Twelve rollers in a gearbox bearing must be kept 30 degrees apart, and must not fall inward when the shaft is out. This piece does that, together with a flat cover. One per bearing, 20,000 a year.

Heights are from the bearing's lower face; the upper face is at 19 mm. The rollers are 11 mm in diameter and 12 mm long, on a 51.5 mm pitch circle, centred at 9.5 mm. They are already in the outer ring when this piece slides in from below. It must pass the outer ring's 59.2 mm rib bore and clear an inner rib of 45 mm.

The cover goes on from above. It is 1.6 mm thick, 57.4 mm outside and 46.2 mm inside. Its twelve holes, midway between the rollers, are 3.5 mm long radially, centred at radius 25.9 mm, and 2.2 mm wide at the waist. The joint must hold a 55 N shock for life.

It turns at up to 6,300 rpm in splashed gear oil, to 150 °C.

I make it a 3 mm side ring with twelve bars, in CW617N brass, which cuts freely and runs well on steel rollers. It is turned from thick tube, and the pockets are milled from the open end.

The pockets are 11.2 mm round and 12.2 mm long, for 0.2 mm of play. They wrap the rollers, so the rollers centre the cage. With a 46.2 mm bore the inner mouths are 9.3 mm wide, too narrow for a roller to drop through. Outside it is 57.4 mm, 0.9 mm clear of the outer ribs.

The bars are only 2.1 mm wide at the waist, too thin to drill for rivets. Each runs on as a tenon instead, upset hot to fill its hole and form a head 1.1 mm high. The heads end 0.7 mm below the bearing's face. Each bears on about 2 mm² of the cover, so at 150 MPa the twelve hold 3.6 kN. The flanks of the heads have 6 degrees of draft, to release the die.

CAD program (FreeCAD, mm):

```python
"""Cage comb. Its z = 0 is the underside of the side ring, 0.4 mm above the bearing's lower face."""

import math

import FreeCAD as App
import Part
from FreeCAD import Vector

ROLLERS = 12
STEP = 360 / ROLLERS
ROLLER_D = 11
ROLLER_LENGTH = 12
RADIAL_PLAY = 0.05  # class C3 of ISO 5753
OUTER_RACE = 62.51  # leaves no less than the 40.5 of ISO 246 under the rollers
INNER_RACE = OUTER_RACE - 2 * ROLLER_D - RADIAL_PLAY
PITCH_D = (OUTER_RACE + INNER_RACE) / 2
CAGE_OD = 57.4
CAGE_ID = 46.2
COVER = 1.6  # thickness
SIDE_RING = 3  # underneath
CAGE_CHAMFER = 0.3
POCKET_PLAY = 0.2
POCKET_D = ROLLER_D + POCKET_PLAY
POCKET_LENGTH = ROLLER_LENGTH + POCKET_PLAY
SHOULDER = SIDE_RING + POCKET_LENGTH
RIVET_CIRCLE = (CAGE_OD + CAGE_ID) / 2
TENON_LENGTH = 3.4  # radial; the cover seats on a shoulder at each end
TENON_CORNER = 0.75
TENON_PLAY = 0.05  # all round in its hole, until it is upset
HEAD_LENGTH = TENON_LENGTH + 2 * TENON_PLAY
HEAD_WIDTHS = (2.8, 3.2)  # at the foot of its inner and outer end
HEAD_HEIGHT = 1.1
HEAD_SLOPE = 30  # of its inner and outer end
HEAD_DRAFT = 6  # of its flanks, so that the die lifts off
HEAD_CORNER = 0.4
HEAD_EDGE = 0.2

ORIGIN = Vector(0, 0, 0)
Z_AXIS = Vector(0, 0, 1)


def prism(points, direction):
    """The polygon through the points, extruded."""
    return Part.Face(Part.makePolygon(points + points[:1])).extrude(direction)


def rising_edges(shape):
    """All edges that do not lie level."""
    return [edge for edge in shape.Edges if edge.BoundBox.ZLength > 0.1]


def tenon(play):
    """The middle of a bar, larger all round by the play; +x points away from the bearing's axis."""
    x = PITCH_D / 2 * math.cos(math.radians(STEP / 2)) - RIVET_CIRCLE / 2
    y = PITCH_D / 2 * math.sin(math.radians(STEP / 2))
    length = TENON_LENGTH + 2 * play
    width = POCKET_D / 2
    block = Part.makeBox(length, width, COVER, Vector(-length / 2, -width / 2, 0))
    for side in (-y, y):
        block = block.cut(Part.makeCylinder(POCKET_D / 2 - play, COVER, Vector(x, side, 0)))
    return block.makeFillet(TENON_CORNER + play, rising_edges(block))


def comb_body():
    """The side ring with its bars. The pockets' mouths are narrower than a roller, so that none falls out."""
    pocket = Part.makeCylinder(POCKET_D / 2, POCKET_LENGTH, Vector(PITCH_D / 2, 0, SIDE_RING))
    pockets = [pocket.rotated(ORIGIN, Z_AXIS, i * STEP) for i in range(ROLLERS)]
    ring = Part.makeCylinder(CAGE_OD / 2, SHOULDER).cut(Part.makeCylinder(CAGE_ID / 2, SHOULDER))
    underside = min(ring.Faces, key=lambda face: face.CenterOfMass.z)
    return ring.makeChamfer(CAGE_CHAMFER, underside.Edges).cut(pockets)


def rivet():
    """One tenon through the cover, with its head as upset."""
    end, inner, outer = HEAD_LENGTH / 2, HEAD_WIDTHS[0] / 2, HEAD_WIDTHS[1] / 2
    top = end - HEAD_HEIGHT * math.tan(math.radians(HEAD_SLOPE))
    flare = (outer - inner) / 2  # per half length of the head
    lean = HEAD_HEIGHT * math.tan(math.radians(HEAD_DRAFT)) * math.hypot(1, flare / end)

    # the flanks run on past both ends, which the side profile then cuts to their slope
    flank = prism(
        [
            Vector(-2 * end, -2 * outer, 0),
            Vector(-2 * end, inner - flare, 0),
            Vector(-2 * end, inner - flare - lean, HEAD_HEIGHT),
            Vector(-2 * end, -2 * outer, HEAD_HEIGHT),
        ],
        Vector(4 * end, 4 * flare, 0),
    )
    profile = prism(
        [
            Vector(-end, -2 * outer, 0),
            Vector(end, -2 * outer, 0),
            Vector(top, -2 * outer, HEAD_HEIGHT),
            Vector(-top, -2 * outer, HEAD_HEIGHT),
        ],
        Vector(0, 4 * outer, 0),
    )
    head = profile.common(flank).common(flank.mirror(ORIGIN, Vector(0, 1, 0)))
    head = head.makeFillet(HEAD_CORNER, rising_edges(head))
    crown = max(head.Faces, key=lambda face: face.CenterOfMass.z)
    head = head.makeFillet(HEAD_EDGE, crown.Edges)
    return tenon(TENON_PLAY).fuse(head.translated(Vector(0, 0, COVER)))


one_rivet = rivet().translated(Vector(RIVET_CIRCLE / 2, 0, SHOULDER))
rivets = [one_rivet.rotated(ORIGIN, Z_AXIS, (i + 0.5) * STEP) for i in range(ROLLERS)]

result = comb_body().multiFuse(rivets)
Part.show(result)
```
